The thigh of a walking toy robot is a hollow shell in two halves. It swings ±10° at the hip and carries the shin at the knee. This is the outer half.

Datum: y backward from the hip's axis, z up from the floor, u outward from the thigh's seam, in mm.

- Hip pin at (0, 111): 5 across, ending at u = 5.5, with a 7.6 collar from u = -0.2 to 1.2. The inner half bears on it out to u = -11.
- An accent plate's 2.4 stud comes in from outside on the same axis. Its finished head is 4.6 across and lies from u = 5.8 to 7.
- Knee post at (-5, 63): about 7.7 across where it passes this half. The shin's shoulder stands at u = 16.7.
- The inner half has 2.6 holes at (-3.7, 87) and (-5, 71.5). Each lies in the floor, at u = 0, of a 5.04 socket, whose collar is 7.1 across and stands over the seam to u = 1.2.
- Two 0.9 leads enter from the top at y = -5.
- A child pulls the sole sideways with 20 N, 104 below the hip.
- 100,000 a year.

This half has to bear on two pivots and leave its middle free for wires. It is an injection-moulded ABS shell with a 1.8 mm wall.

A 9 mm hip boss starts at u = 1.4, just clear of the pin's collar, so the pin is trapped when the thigh closes. Its bore is 5.2 mm. A sideways pull gives 20 × 104 = 2,080 N mm. Over about 14.5 mm between the two halves' bearings that is 143 N, or roughly 9 MPa on the bore's useful length. The accent's stud enters the same bore from outside and its head lies 0.3 mm from the pin's end, or 0.1 mm when the thigh has shifted inward by its 0.2 mm of play at the collar.

At the knee the shell narrows to a tongue 16 mm wide with an 8 mm hole, which leaves at least 3.7 mm of wall beside the post. Its face, at u = 16.3, clears the shin's shoulder by 0.4 mm.

Two 4.8 mm bosses take 2.3 mm screws from the inner side, so no head shows outside. A notch at the top lets the leads in.

The part in CadQuery (millimetres):

```python
"""Left thigh outer. X is the brief's y, Y its z and Z its u."""

import math
import cadquery as cq

LIMB_WALL = 1.8
SHELL_DRAFT, RIB_DRAFT, PIN_DRAFT, STRAIGHT_PIN = 2.0, 0.6, 0.55, 5.9
PLAY = 0.2
BOSS_D, PILOT_D, WELL_D = 4.8, 1.8, 7.6
STUD_HOLE = 2.6
HIP = (0, 111)
KNEE = (-5, 63)
# A row is (station, rim from, rim to, height above the seam, fullness at each rim, place of the crown).
THIGH_ROWS = (
    (48, -19, 14, 16.3, 3.6, 4, 0.5),
    (76, -19, 15, 16.3, 3.6, 4, 0.5),
    (87, -18.5, 15, 14.8, 3.4, 4, 0.5),
    (92, -18, 15, 14, 3.3, 4, 0.5),
    (97.5, -17.5, 15, 13, 3.2, 4, 0.5),
    (102, -17, 15, 12.3, 3.2, 4, 0.5),
    (110, -15.5, 14.5, 10.5, 3, 3.8, 0.5),
    (120.5, -13.5, 13, 8.5, 3, 3.4, 0.5),
)
# An end is (length over which it closes, fullness, corner radius at each rim).
THIGH_START, THIGH_END, THIGH_SPACING = (5, 2, 4, 4), (9.5, 2.1, 12, 12), 3
HIP_PIN_D = 5
HIP_COLLAR = 1.2
THIGH_SCREWS = ((-3.7, 87), (-5, 71.5))
THIGH_CUT = ((-30, 73.5), (-16.5, 73.5, 3), (-13, 66, 3), (-13, 55, 7.5), (3, 55, 7.5), (3, 66, 3), (6.5, 73.5, 3), (25, 73.5), (25, 40), (-30, 40))
THIGH_PANEL, THIGH_STEP, THIGH_RIDGE, THIGH_BAND = (87.5, 101, 9.5), (100.5, 105, 6.5), (95, 96.5, 7), (83.5, 85.3)
ACCENT_STUD = HIP
ACCENT_STAKE = 7
HIP_BOSS_D = 9
LEAD_GATE = (-5, 3.4)


def sin(degrees):
    return math.sin(math.radians(degrees))


def cos(degrees):
    return math.cos(math.radians(degrees))


def tan(degrees):
    return math.tan(math.radians(degrees))


def row_at(rows, station):
    """The row at a station, on curves that pass through the given rows and never overshoot them."""
    k = min(max(sum(r[0] <= station for r in rows) - 1, 0), len(rows) - 2)
    span = rows[k + 1][0] - rows[k][0]
    t = min(max((station - rows[k][0]) / span, 0), 1)

    def rate(i, j):
        i = min(max(i, 0), len(rows) - 2)
        return (rows[i + 1][j] - rows[i][j]) / (rows[i + 1][0] - rows[i][0])

    def slope(i, j):
        a, b = rate(i - 1, j), rate(i, j)
        return 2 * a * b / (a + b) * span if a * b > 0 else 0

    return [
        (1 - t) ** 2 * ((1 + 2 * t) * rows[k][j] + t * slope(k, j))
        + t * t * ((3 - 2 * t) * rows[k + 1][j] + (t - 1) * slope(k + 1, j))
        for j in range(1, 7)
    ]


def hull(inset=0.0, seam=0.0):
    """The half of the thigh above its seam, smaller all round by inset, and reaching past the seam by seam."""
    first, last, under = THIGH_ROWS[0][0] + inset, THIGH_ROWS[-1][0] - inset, 2.0

    def profile(station):
        near = [(row_at(THIGH_ROWS, station + inset * sin(a)), inset * cos(a)) for a in range(-60, 61, 15)]
        inner, outer = (min, max) if inset > 0 else (max, min)
        low, high = outer(r[0] + d for r, d in near), inner(r[1] - d for r, d in near)
        height = inner(r[2] - d for r, d in near) + under
        for gap, (length, full, *corners) in ((station - first, THIGH_START), (last - station, THIGH_END)):
            height *= (1 - max(1 - max(gap, 0) / (length - inset), 0) ** full) ** (1 / full)
            cut = [r - math.sqrt(max(r * r - max(r - gap, 0) ** 2, 0)) for r in (max(c - inset, 1) for c in corners)]
            low, high = low + cut[0], high - cut[1]
        return station, low, high, max(height, 0.3)

    def section(station, low, high, height):
        *fullness, crown = row_at(THIGH_ROWS, station)[3:]
        crown = low + crown * (high - low)
        points = []
        for rim, full, turns in zip((low, high), fullness, (range(6), range(6, -1, -1))):
            k = (8 * 0.5 ** (1 / full) - 4) / 3
            for t in (i / 6 for i in turns):
                out, up = ((1 - u) ** 3 + 3 * u * (1 - u) ** 2 + 3 * k * u * u * (1 - u) for u in (t, 1 - t))
                z = height * up - under
                lean = tan(SHELL_DRAFT) * z
                a = crown + (rim - crown - math.copysign(lean, rim - crown)) * out
                s = station - lean * (2 * station - first - last) / (last - first)
                points.append(cq.Vector(a, s, z))
        return cq.Wire.assembleEdges([cq.Edge.makeSpline(points, parameters=list(range(13)))])

    eased = [(1 - cos(180 * (1 - cos(180 * k / 240)) / 2)) / 2 for k in range(241)]
    fine = [profile(first + (last - first) * t) for t in eased]
    run = [0]
    for a, b in zip(fine, fine[1:]):
        run.append(run[-1] + math.hypot(b[0] - a[0], max(abs(v - u) for u, v in zip(a[1:], b[1:]))))
    count = round(run[-1] / THIGH_SPACING)
    sections = []
    for reach in (run[-1] * k / count for k in range(count + 1)):
        i = min(sum(r <= reach for r in run) - 1, len(run) - 2)
        t = (reach - run[i]) / (run[i + 1] - run[i])
        sections.append(section(*(u + (v - u) * t for u, v in zip(fine[i], fine[i + 1]))))
    loft = cq.Solid.makeLoft(sections)
    skin = next(face for face in loft.Faces() if face.geomType() == "BSPLINE")
    seam_plane = cq.Face.makePlane(500, 500, cq.Vector(0, 0, -seam), cq.Vector(0, 0, 1))
    skin = max(skin.split(seam_plane).Faces(), key=lambda face: face.Area())
    closed = cq.Shell.makeShell([skin, cq.Face.makeFromWires(skin.outerWire())])
    return cq.Workplane(obj=cq.Solid.makeSolid(closed).fix())


def outline(corners, grow=0.0, z=0.0):
    """A closed wire through corners (x, y) or (x, y, radius), larger all round by grow."""
    points = [cq.Vector(c[0], c[1], z) for c in corners]
    area = sum(a.x * b.y - a.y * b.x for a, b in zip(points, points[1:] + points[:1]))
    hand = math.copysign(1, area)
    bends = []
    for before, here, after, corner in zip(points[-1:] + points[:-1], points, points[1:] + points[:1], corners):
        come, go = (here - before).normalized(), (after - here).normalized()
        turn = math.atan2(come.cross(go).z, come.dot(go))
        here = here + (come + go).cross(cq.Vector(0, 0, hand)) * (grow / (1 + come.dot(go)))
        radius = corner[2] + grow * hand * math.copysign(1, turn) if corner[2:] else 0
        lead = radius * math.tan(abs(turn) / 2)
        middle = here
        if radius:
            middle = here + (go - come).normalized() * (radius * (1 / math.cos(turn / 2) - 1))
        bends.append((here - come * lead, middle, here + go * lead, radius))
    edges = []
    for (begin, middle, finish, radius), following in zip(bends, bends[1:] + bends[:1]):
        if radius:
            edges.append(cq.Edge.makeThreePointArc(begin, middle, finish))
        edges.append(cq.Edge.makeLine(finish, following[0]))
    return cq.Wire.assembleEdges(edges)


def prism(corners, tip, root, draft=RIB_DRAFT, at=None):
    """An outline drawn along Z. It has its size at the level at (else at its tip), and widens toward its root."""
    slope, at = tan(draft) * math.copysign(1, root - tip), tip if at is None else at
    return cq.Solid.makeLoft([outline(corners, slope * (z - at), z) for z in (tip, root)], True)


def post(place, d, tip, root):
    """A round boss along Z: d across at its tip, wider toward its root."""
    length = root - tip
    return cq.Solid.makeCone(d / 2, d / 2 + length * tan(RIB_DRAFT), length, cq.Vector(*place, tip), cq.Vector(0, 0, 1))


def rect(x0, x1, y0, y1):
    return [(x0, y0), (x1, y0), (x1, y1), (x0, y1)]


def hole(place, d, mouth, bottom, lead=0.35):
    """A cored hole along Z with a lead-in at its mouth; a deep one always narrows toward its bottom."""
    depth = bottom - mouth
    taper = depth * tan(PIN_DRAFT) if depth > STRAIGHT_PIN else 0
    return (
        cq.Workplane("XZ", origin=(*place, mouth))
        .polyline([(0, -0.1), (d / 2 + lead + 0.1, -0.1), (d / 2, lead), (d / 2 - taper, depth), (0, depth)])
        .close()
        .revolve(360, (0, 0, 0), (0, 1, 0))
    )


def make_left_thigh_outer():
    thigh = hull().union(hull(-0.5).intersect(prism(rect(-30, 30, *THIGH_BAND), 25, -1, at=16)))
    for height, (low, high, half) in ((0.5, THIGH_PANEL), (0.3, THIGH_STEP), (1.1, THIGH_RIDGE)):
        thigh = thigh.union(hull(-height).intersect(prism(rect(-30, -8, low, high), half, -1, 2)))

    # the hollow leaves the screw bosses and the hip's boss standing
    hollow = hull(LIMB_WALL, 0.5)
    for place in THIGH_SCREWS:
        hollow = hollow.cut(post(place, BOSS_D, -1, 45))
    hollow = hollow.cut(post(HIP, HIP_BOSS_D, HIP_COLLAR + PLAY, 20))
    thigh = thigh.cut(hollow)

    thigh = thigh.cut(prism(THIGH_CUT, -1, 25, 1, at=0))
    thigh = thigh.cut(cq.Workplane("XY", origin=(*KNEE, 10)).circle((WELL_D + 0.4) / 2).extrude(15))
    thigh = thigh.cut(cq.Workplane("XY", origin=(*ACCENT_STUD, ACCENT_STAKE - 0.2)).circle(STUD_HOLE / 2).extrude(15 - ACCENT_STAKE + 0.2))

    # the motor's leads are laid into this notch before the thigh is closed
    x, d = LEAD_GATE
    thigh = thigh.cut(cq.Workplane("XZ", origin=(x, 116.5, 0)).circle(d / 2).extrude(-8.5))

    # the accent's stud is staked at its bottom
    thigh = thigh.cut(hole(HIP, HIP_PIN_D + PLAY, HIP_COLLAR + PLAY, ACCENT_STAKE))
    for place in THIGH_SCREWS:
        thigh = thigh.cut(hole(place, PILOT_D, 0, 12.5))
    return thigh


result = make_left_thigh_outer()
```
